- Job: one of four feet of a 180 g quadcopter. It swings through 50° together with a folding arm, sliding on the deck's flat underside.
- Datum: the arm's pivot axis at that underside, x outward along the arm.
- Two M3 screws come down through the deck at x 0 and x 12. On each, a spring of 5 mm outside diameter presses this part upward with 21 to 25 N.
- A battery hangs beside it. When folded, the battery's flank runs parallel to x, 5 mm from the pivot axis.
- Battery and strap reach 13.8 below the datum and must clear flat ground by at least 2.
- The foot should touch down at least 25 out from the pivot, for a steady stance.
- Landing: 5 N upward at the foot.
- Outdoors, dry, up to 30 °C. 200 a year.

A landing tries to open or close the knee, so the layers must not lie across it. The leg is printed in PLA on its flank, and the beads run round the bend.

Its top is flat for 14.5 mm, past both screws, to slide on the deck. Then it bends on a 10 mm radius to a 55° slope. The foot touches 28.7 mm out and 16.7 mm down, which keeps the strap 2.9 mm off the ground.

The leg is 9.2 mm wide with a round heel, so it passes the battery with 0.4 mm to spare, and it tapers toward the foot. It is 4 mm thick at the screws. There, 5 N × 16.7 mm on about 11 mm³ at the outer hole gives some 8 MPa, which PLA carries easily.

Seats 5.4 mm across and 0.5 mm deep centre the springs on the underside.

The model, in FreeCAD:

```python
"""Leg. Its top lies on z = 0, the hinge at the origin, the foot toward +x; it is turned by its taper, so that the -y flank lies on the print bed."""

from math import atan, cos, degrees, radians, sin
import FreeCAD as App
import Part
from FreeCAD import Vector

M3_CLEAR = 3.3
SLOT_R = 12  # hinge to outer screw
LEG_T, LEG_TIP_T, LEG_W, LEG_TIP_W, LEG_CHAMFER = 4, 2.6, 9.2, 7.4, 0.6
LEG_KNEE, LEG_BEND_R, LEG_SLOPE, LEG_REACH, LEG_DROP = 14.5, 10, 55, 28.7, 16.7
SPRING_SEAT_D, SPRING_SEAT = 5.4, 0.5  # in its underside
LEG_TAPER = degrees(atan((LEG_W - LEG_TIP_W) / 2 / (LEG_REACH + LEG_TIP_T)))


def bend(x, r, angle):
    """Arc from the top of a circle about (x, -LEG_BEND_R) in the XZ plane, down toward +x."""
    points = [Vector(x + r * sin(a), 0, r * cos(a) - LEG_BEND_R) for a in (0, radians(angle / 2), radians(angle))]
    return Part.Arc(*points), points[0], points[-1]


slope, tip_r = radians(LEG_SLOPE), LEG_TIP_T / 2
foot = Vector(LEG_REACH, 0, tip_r - LEG_DROP)
normal = Vector(sin(slope), 0, cos(slope))
sole_top, sole_under = foot + normal * tip_r, foot - normal * tip_r
sole = Part.Arc(sole_top, foot + Vector(cos(slope), 0, -sin(slope)) * tip_r, sole_under)
knee, knee_start, knee_end = bend(LEG_KNEE, LEG_BEND_R, LEG_SLOPE)
hollow, hollow_start, hollow_end = bend(LEG_KNEE + 0.8, LEG_BEND_R - LEG_T, LEG_SLOPE - 4)
back_top, back_under = Vector(-LEG_W, 0, 0), Vector(-LEG_W, 0, -LEG_T)
profile = Part.Wire([curve.toShape() for curve in (
    Part.LineSegment(back_top, knee_start),
    knee,
    Part.LineSegment(knee_end, sole_top),
    sole,
    Part.LineSegment(sole_under, hollow_end),
    hollow,
    Part.LineSegment(hollow_start, back_under),
    Part.LineSegment(back_under, back_top),
)])
leg = Part.Face(profile).translated(Vector(0, -LEG_W, 0)).extrude(Vector(0, 2 * LEG_W, 0))

sides = Part.makePolygon([
    Vector(0, LEG_W / 2, 0),
    Vector(LEG_REACH + LEG_TIP_T, LEG_TIP_W / 2, 0),
    Vector(LEG_REACH + LEG_TIP_T, -LEG_TIP_W / 2, 0),
    Vector(0, -LEG_W / 2, 0),
])
round_end = Part.Arc(Vector(0, -LEG_W / 2, 0), Vector(-LEG_W / 2, 0, 0), Vector(0, LEG_W / 2, 0)).toShape()
outline = Part.Face(Part.Wire(sides.Edges + [round_end]))
leg = leg.common(outline.translated(Vector(0, 0, -2 * LEG_DROP)).extrude(Vector(0, 0, 4 * LEG_DROP))).removeSplitter()

flanks = sorted(leg.Faces, key=lambda f: f.CenterOfMass.y)
heel = min(leg.Faces, key=lambda f: f.CenterOfMass.x)
# all their edges but the upright ones where the flanks meet the heel
edges = [e for f in (flanks[0], flanks[-1], heel) for e in f.Edges if abs(e.CenterOfMass.x) > 0.01]
leg = leg.makeChamfer(LEG_CHAMFER, edges)

for x in (0, SLOT_R):
    base = Vector(x, 0, -LEG_T)
    leg = leg.cut(Part.makeCylinder(M3_CLEAR / 2, 2 * LEG_T, base))
    leg = leg.cut(Part.makeCylinder(SPRING_SEAT_D / 2, SPRING_SEAT, base))

result = leg.rotated(Vector(0, 0, 0), Vector(0, 0, 1), -LEG_TAPER)
Part.show(result)
```
